Close either end of an insulating U-shaped sleeve so that no finger reaches the copper inside, on new ends and on ends sawn on site, fitting and removing by hand. From the foot of the sleeve's end face, the sleeve is 4.4 mm wide and 17 mm high with R 1 top corners and 1 mm walls; its 2.4 mm slot is open at the foot, holds copper from 4.8 mm up (3 mm inside a new end, flush in a sawn one) and a guide on one leg from 4.6 mm up, and the nearest pin's side lies 4.75 mm in, which the part must use to centre the copper lengthwise. Nothing may reach below the foot, above 20 mm or more than 2.7 mm past the end face; new ends need 5 mm of creepage round the part, the plastic sees 70 °C and a 960 °C glow wire, and 600,000 are needed a year.

A sawn end offers no recess for a snap, so this part holds by friction. It is a hood in V0 polyamide 6 with cheeks of about 0.64 mm that spring. Two ribs a side are drawn 0.2 mm into the sleeve, one 13 mm up near the roof and one 0.8 mm up, where the open legs would yield. A T-shaped peg spans the slot to limit this: its bar, 3.5 to 4.3 mm up, holds the legs apart, but their feet below it can still bend inwards, so the lower ribs grip more softly than on a solid backing. The peg's top is at 4.3 mm, so it passes under guide and copper even in a flush cut, and its 4.45 mm length stops 0.3 mm short of the pin.

The cheeks reach 6.8 mm above a step and 2.5 mm below it. On a new end the short part still gives about 5.9 mm of creepage with the copper shifted 0.3 mm.

The mould opens along the sleeve's axis, so pocket, peg and ribs all run that way without undercuts. A recess in the outer end keeps the end wall to 1.2 mm behind the curved fins. Being symmetrical, one moulding fits both ends.

The part in build123d (millimetres):

```python
"""End cap. Origin: the foot of the face that meets the profile's end. The mouth looks to -x."""

from math import radians, tan
from build123d import *

PINS = 12
PITCH = 18
PIN_W = 4
COPPER_T = 1.5  # hard-rolled strip
SPINE_H = 11  # 16.5 mm2 for 100 A
PIP_H = 0.7
PROFILE_L = 211.5  # its ends lie in the caps
PROFILE_H = 17
PROFILE_R = 1
WALL = 1
SLOT_PLAY = 0.2  # behind the pips and under them
BEAD_H = 0.2  # a bead under the roof bears on the spine, clear of the slot's corners
CAP_WALL = 0.7
CAP_LONG = 6.8  # reach over the profile above the step
CAP_SHORT = 2.5  # and below it
STEP_Z = 7.2
STEP_R = 0.8
CROWN = 0.8  # reach past the profile at the top
HEEL = 2.4  # and at the foot, where the cheeks stand out as two fins
END_WALL = 1.2  # between the fins
EDGE_R = 0.6
PLAY = 0.1  # each side of the profile
MOUTH = 0.25  # lead-in all round the pocket
RIBS = ((0.8, CAP_SHORT), (13, CAP_LONG))  # height and reach: they press on the legs a little below the peg's bar and below the roof
RIB_W = 1
LEAD_L = 1.5
GRIP = 0.2  # the cheeks are drawn unsprung, each rib so far into the profile
PEG_WALL = 0.8  # a T-shaped peg spans the slot under the spine, backs the legs and centres the comb
PEG_H = 4
PEG_NOSE = 0.6
PEG_PLAY = 0.3  # to the guide and to the end pin; it takes no pull on the profile
DRAFT = 0.5
STEP_DRAFT = 2
SLOT_W = COPPER_T + PIP_H + SLOT_PLAY
SLOT_H = PROFILE_H - WALL
PROFILE_T = SLOT_W + 2 * WALL
SPINE_TOP = SLOT_H - BEAD_H
GUIDE_Z = SPINE_TOP - SPINE_H - SLOT_PLAY
POCKET_W = PROFILE_T + 2 * PLAY
CAP_T = POCKET_W + 2 * CAP_WALL
CAP_H = PROFILE_H + CAP_WALL
PEG_TOP = GUIDE_Z - PEG_PLAY
PEG_L = (PROFILE_L - (PINS - 1) * PITCH - PIN_W) / 2 - PEG_PLAY
STANDING = (Align.CENTER, Align.MIN)
HANGING = (Align.CENTER, Align.MAX)


def cheek_outline():
    """The cap from the front: stepped at its mouth, curved at its closed end."""
    step_rise = (CAP_LONG - CAP_SHORT) * tan(radians(STEP_DRAFT))
    heel, crown = (HEEL, 0), (CROWN, CAP_H)
    with BuildSketch(Plane.XZ) as cheek:
        with BuildLine():
            Polyline(crown, (-CAP_LONG, CAP_H), (-CAP_LONG, STEP_Z + step_rise), (-CAP_SHORT, STEP_Z), (-CAP_SHORT, 0), heel)
            TangentArc(heel, crown, tangent=(0, 1))
        make_face()
        fillet(cheek.vertices().sort_by_distance((-CAP_SHORT, STEP_Z))[0], STEP_R)
    return cheek.sketch


outline = cheek_outline()
crest, root = PROFILE_T / 2 - GRIP, POCKET_W / 2 + MOUTH / 2
mouth = [(-CAP_LONG, 0, PROFILE_H), (-CAP_SHORT, -POCKET_W / 2, STEP_Z / 2), (-CAP_SHORT, POCKET_W / 2, STEP_Z / 2)]
with BuildPart() as cap:
    # Hood
    with BuildSketch(Plane.YZ.offset(-CAP_LONG)) as hood:
        Rectangle(CAP_T, CAP_H, align=STANDING)
        fillet(hood.vertices().group_by(Axis.Y)[-1], PROFILE_R + CAP_WALL)
    extrude(amount=CAP_LONG + HEEL, taper=DRAFT)
    extrude(outline, amount=CAP_T, both=True, mode=Mode.INTERSECT)
    end_face = cap.faces().sort_by(Axis.X)[-1]
    fillet(end_face.edges().sort_by(Axis.Z)[1:], EDGE_R)

    # Recess between the fins
    with BuildSketch(Plane.YZ.offset(END_WALL)):
        Rectangle(PROFILE_T, CAP_H, align=STANDING)
    extrude(amount=HEEL, taper=-DRAFT, mode=Mode.SUBTRACT)

    # Pocket for the profile, with a lead-in at its mouth
    with BuildSketch(Plane.YZ) as pocket:
        Rectangle(POCKET_W, PROFILE_H, align=STANDING)
        fillet(pocket.vertices().group_by(Axis.Y)[-1], PROFILE_R)
    extrude(amount=-CAP_LONG, taper=-DRAFT, mode=Mode.SUBTRACT)
    chamfer([cap.edges().sort_by_distance(spot)[0] for spot in mouth], MOUTH)

    # Grip ribs, each with a ramp
    for z, reach in RIBS:
        with BuildSketch(Plane.XY.offset(z)):
            Polygon((0, crest), (0, root), (MOUTH - reach, root), (LEAD_L - reach, crest), align=None)
            mirror(about=Plane.XZ)
        extrude(amount=RIB_W / 2, both=True)

    # Peg, with a nose that leads it between the legs
    with BuildSketch(Plane.YZ):
        with Locations((0, PEG_TOP)):
            Rectangle(SLOT_W, PEG_WALL, align=HANGING)
            Rectangle(PEG_WALL, PEG_H, align=HANGING)
    extrude(amount=-PEG_L, taper=DRAFT)
    nose = cap.faces().sort_by_distance((-PEG_L, 0, PEG_TOP - PEG_WALL))[0].edges().sort_by(Axis.Y)
    chamfer([nose[0], nose[-1]], PEG_NOSE)

result = cap.part
```
